A mandolin's body is closed round its edge by two curved walls. This one is the bass half; the treble half is its mirror image and is ordered separately.

- Outer face, seen from above with the tail's middle as datum: tangent arcs of radius 115 mm (centre 115 mm up the centre line), 134 mm over 114.5°, and 190 mm over 26.5° curving the other way.
- It starts 8° round from the tail's middle, butting against a wooden tongue. It ends at the neck's heel, 303.8 mm from the tail and 30.8 mm from the centre line.
- Tail block, neck block and linings are glued to its inner face and cut to suit it. The blocks are 36 mm high, level with this wall at both edges.
- The back is glued to its lower edge. A binding 2.2 mm wide and 3.5 mm high is glued on its upper edge, and the top lies inside that, glued to binding, linings and blocks.
- The strings squeeze the body lengthwise with 785 N; allow half for this wall.
- It is seen from outside. 2,000 a year.

Maple suits a visible wall that is bent and then glued all along. I saw it to 2.2 mm, wet it and bend it hot on a form. At the tightest arc the outer fibres stretch by 2.2 / (2 × 113.9) = about 1 %, which hot, wet maple takes.

The section is 2.2 × 36 mm. Half the string pull gives 393 N / 79 mm² = 5 MPa along the wall, which is low, but only while something holds its curve. The wall bows out about 103 mm from the line between its ends. Alone it would see 393 N × 103 mm / (36 × 2.2² / 6 = 29 mm³) = 1,400 MPa in bending, and maple breaks at about 100 MPa. The top and back hold the curve, through the linings and the glue along both edges, so no strings go on before both plates are glued.

The developed length is about 388 mm. The strip has one thickness and one height throughout and no holes, so it can be cut as a plain blank. Its tail end is square to the arc and butts against the tongue; its neck end disappears behind the heel.

CAD program (CadQuery, mm):

```python
"""Bass side."""

import math

import cadquery as cq

TAIL_R, TAIL_A = 115, 24
BOUT_R, BOUT_A = 134, 114.5
WAIST_R, WAIST_A = 190, 26.5
SIDE_T = 2.2
RIM_H = 36  # sides, linings and blocks are level, and the binding stands on the sides
TONGUE_A = 8  # degrees each side: the tail block comes through between the sides and carries the tailpiece


def rim_arcs(inset, skip=0):
    """The treble half of the rim, less skip degrees at the tail; a negative radius bends to the right."""
    return [(TAIL_R - inset, TAIL_A - skip), (BOUT_R - inset, BOUT_A), (-WAIST_R - inset, -WAIST_A)]


def rim_points(inset, skip=0):
    """The start of the rim line, then the middle and the end of each arc."""

    def spoke(radius, heading):
        a = math.radians(heading)
        return cq.Vector(radius * math.sin(a), -radius * math.cos(a))

    heading = skip
    points = [cq.Vector(0, TAIL_R) + spoke(TAIL_R - inset, heading)]
    for radius, angle in rim_arcs(inset, skip):
        centre = points[-1] - spoke(radius, heading)
        points += [centre + spoke(radius, heading + angle / 2), centre + spoke(radius, heading + angle)]
        heading += angle
    return [(p.x, p.y) for p in points]


def rim_band(outer, inner, skip=0):
    a, b = rim_points(outer, skip), rim_points(inner, skip)[::-1]
    band = cq.Workplane("XY").moveTo(*a[0])
    for mid, end in zip(a[1::2], a[2::2]):
        band = band.threePointArc(mid, end)
    band = band.lineTo(*b[0])
    for mid, end in zip(b[1::2], b[2::2]):
        band = band.threePointArc(mid, end)
    return band.close()


side = -1

strip = rim_band(0, SIDE_T, TONGUE_A).extrude(-RIM_H)
if side < 0:
    strip = strip.mirror("YZ")

result = strip
```
